In the cheek of a robot's wrist, a small pinion drives a larger wheel on the next shaft. Design that wheel.

The pinion has 20 unshifted teeth of module 1.25 and 20°; its axis is 56.25 mm away. Count from the floor of the gear room: the pinion's teeth span 1 to 12 mm, and another gear's teeth begin at 12 mm. A turning hub, 53 mm across, has its axis 72 mm from the wheel's own, so nothing may reach beyond a radius of 45.5 mm.

The wheel is pressed on a ground 18.03 mm seat and located by a 4 × 4 × 8 mm key, sunk 2.4 mm into the shaft. The seat runs from 1 to 11 mm and ends at the shaft's own pinion, 30 mm across. It passes 30 N m at the peak, in both directions, and must not slip or rattle. The play in the mesh is to be 0.02 mm. It runs in grease, 300 sets a year.

The centre distance asks for 70 teeth. They measure 90 mm over the tips, which leaves 0.5 mm to the turning hub, so there is no room for a larger tooth or a profile shift.

The room is 12 mm deep. I make the wheel 10 mm wide, as long as its seat. It rests against its shaft's pinion, with 1 mm free to the floor and 1 mm to the other gear's teeth. It stays a plain disc: a hub wouldn't fit, and full thickness at the bore keeps the press fit stiff. An 18.00 mm bore on the 18.03 mm seat grips about 80 N m against the 30 N m peak. The keyway runs right through, so it can be broached, and has 0.2 mm over the key.

At peak the flanks see roughly 890 MPa of contact pressure, too much for a plain tempered steel over a long life. The wheel is 16MnCr5, hobbed, case-hardened and ground. Lapping only widens the play, and 0.01 mm on the centre distance shifts it by 0.007 mm. So wheel and pinion are picked to the measured centres of their cheek, a little tight, and lapped together at that distance until the mesh has its 0.02 mm.

The part in CadQuery (millimetres):

```python
"""J5 second wheel.

z = 0 is the wheel's face toward the floor of the gear room, 1 mm above it; z points away from the floor.
The levels of the countershaft count from the shaft's end, 7 mm below the floor.
"""

import math
import cadquery as cq

WRIST_BACKLASH = 0.01
COUNTER_KEY = 4
LARGE_SEAT_D = 18

module, teeth = 1.25, 70
wheel_width = 10
chamfer = 0.3


def polar(radius, angle):
    return radius * math.cos(math.radians(angle)), radius * math.sin(math.radians(angle))


def key_floor(shaft_d, key):
    return shaft_d / 2 - 0.6 * key


def keyway_top(shaft_d, key):
    return key_floor(shaft_d, key) + key + 0.2


# Involute spur teeth of 20 degrees; a tooth is centred on the x axis.
pressure, pitch_r = math.radians(20), module * teeth / 2
base_r, tip_r = pitch_r * math.cos(pressure), module * (teeth + 2) / 2
root_r = tip_r - 2.25 * module
at_base = (math.pi / 2 - WRIST_BACKLASH / module) / teeth + math.tan(pressure) - pressure
flank = [root_r + (tip_r - root_r) * (k / 5) ** 2 for k in range(6)]


def on_flank(r, tooth, side):
    roll = math.acos(min(base_r / r, 1))
    return polar(r, 360 * tooth / teeth + side * math.degrees(at_base - math.tan(roll) + roll))


outline = cq.Workplane("XY").moveTo(*on_flank(root_r, 0, -1))
for k in range(teeth):
    if k > 0:
        outline = outline.lineTo(*on_flank(root_r, k, -1))
    outline = (
        outline
        .spline([on_flank(r, k, -1) for r in flank[1:]], includeCurrent=True)
        .lineTo(*on_flank(tip_r, k, 1))
        .spline([on_flank(r, k, 1) for r in flank[-2::-1]], includeCurrent=True)
    )
gear = outline.close().extrude(wheel_width)

# The bore and the chamfers; the outer cones run on past the tips of the teeth.
bore_r = LARGE_SEAT_D / 2
past = 1
blank = (
    cq.Workplane("XZ")
    .polyline([
        (bore_r + chamfer, 0),
        (tip_r - chamfer, 0),
        (tip_r + past, chamfer + past),
        (tip_r + past, wheel_width - chamfer - past),
        (tip_r - chamfer, wheel_width),
        (bore_r + chamfer, wheel_width),
        (bore_r, wheel_width - chamfer),
        (bore_r, chamfer),
    ])
    .close()
    .revolve(360, (0, 0, 0), (0, 1, 0))
)

keyway = cq.Workplane("XY").box(
    keyway_top(LARGE_SEAT_D, COUNTER_KEY), COUNTER_KEY, wheel_width, centered=(False, True, False)
)

result = gear.intersect(blank).cut(keyway)
```
